1,600 of these a year guide the carriage of a small linear slide, four to a slide.

Each wheel rolls in a 90° V groove in an anodised aluminium rail. The groove is 9.2 mm wide at the rail's face and narrows to a 6.2 mm throat at 1.5 mm depth. The axle is parallel to that face and 10.34 mm from it, and the wheel's middle is level with the groove's middle.

The wheel turns on two ball bearings, 5 × 16 × 5 mm, with a shim 8 mm across and 1 mm thick between their inner rings. An M5 screw clamps the inner rings between a shim and a nut, and neither may touch the wheel.

Expect 12.5 N along the axle and about 290 rpm, in a dry room with light dust. It should run quietly without grease and must not mark the rail.

Running dry on anodised aluminium without marking it calls for a plastic tyre. I turn it from acetal rod, which needs no mould.

The tyre is 24 mm across with a 6 mm flat tread and 45° flanks that bear on the V. The tread enters the 6.2 mm throat with 0.1 mm free on each side. At the given axle distance the flanks are squeezed 0.06 mm into the groove, which takes up play.

The bearing seats are 15.92 mm, a press fit of 0.08 mm, or 0.5% strain. Between them stands a 1 mm rib with a 14 mm bore. It matches the shim's thickness, so the outer and inner rings are spaced alike. The 0.3 mm chamfers lead the bearings in.

The wheel is 10.2 mm wide and the bearing stack 11 mm. The bearings stand 0.4 mm proud on each side, and the clamped parts stay clear of the tyre.

CAD program (build123d, mm):

```python
"""Wheel."""

from build123d import *

BEARING_D = 16
SHIM_T = 1
LEAD_IN = 0.3
WHEEL_D, WHEEL_W, WHEEL_TREAD = 24, 10.2, 6
SEAT_D = BEARING_D - 0.08  # press fit of a 625 bearing: 0.5% strain in acetal, still tight when warm
RIB_BORE = 14  # the rib between the outer rings


def bearing_shell(outside):
    """A shell for two 625 bearings against a middle rib; outside is its contour (r, z) from the middle to one face."""
    face = outside[-1][1]
    half = [*outside, (SEAT_D / 2 + LEAD_IN, face), (SEAT_D / 2, face - LEAD_IN), (SEAT_D / 2, SHIM_T / 2), (RIB_BORE / 2, SHIM_T / 2)]
    with BuildPart() as shell:
        with BuildSketch(Plane.XZ):
            Polygon(*half, *[(r, -z) for r, z in reversed(half)], align=None)
        revolve(axis=Axis.Z)
    return shell.part


flank = (WHEEL_W - WHEEL_TREAD) / 2

result = bearing_shell([(WHEEL_D / 2, WHEEL_TREAD / 2), (WHEEL_D / 2 - flank, WHEEL_W / 2)])
```
